- Seals the lid of the box that holds a pool robot's battery, motors and electronics.
- Datum: the groove's floor and centreline, mm.
- Groove in the box's flange: 3.8 wide, 2.3 deep. Its centreline is a rectangle of 234 × 101 with corners of radius 11.5.
- The lid is flat and closes hard onto the flange, drawn down by 16 screws, 31 to 51 apart along the sides.
- Water outside, from a splash to 4 m deep (0.39 bar); air inside.
- Warm motors inside, chlorinated water outside.
- The box may be opened for repair and closed again.
- 20,000 a year.

In deep water the pressure itself pushes the lid down. The gasket has to seal in shallow water too, by its own squeeze.

I make it 3 mm high in the 2.3 mm groove, a squeeze of 23%. The lid stops on the flange, so no screw can crush it further. It is 2.5 mm wide. With 0.6 mm chamfers its section is 6.8 mm² in a groove of 8.7 mm², 78% full, so the rubber has room to spread. The chamfers also lead it into the groove and leave narrow sealing faces that press harder.

Silicone keeps its spring after long squeezing in the warmth, so the box can be closed again. Moulding it as an endless ring, with the corners in its shape, avoids a glued joint. The mould parts at half height, away from both sealing faces.

The part in CadQuery (millimetres):

```python
"""Box gasket. Drawn free; the lid squeezes it by a quarter.
The groove's floor is z = 0; the middle of its rectangle lies at x = 0, y = 25, as in the robot."""

import cadquery as cq

BOX_Y = 25
BOX_W = 235
BOX_L = 102
BOX_R = 12
CORD = 3


def box_ring(out, width, z0, z1):
    """A ring that follows the wall; its middle lies so far out from the wall's outer face."""
    outer, inner = (
        cq.Workplane("XY", origin=(0, BOX_Y, z0))
        .rect(BOX_W + 2 * more, BOX_L + 2 * more)
        .extrude(z1 - z0)
        .edges("|Z")
        .fillet(BOX_R + more)
        for more in (out + width / 2, out - width / 2)
    )
    return outer.cut(inner)


gasket = box_ring(-0.5, CORD - 0.5, 0, CORD).faces("|Z").edges().chamfer(0.6)

result = gasket
```
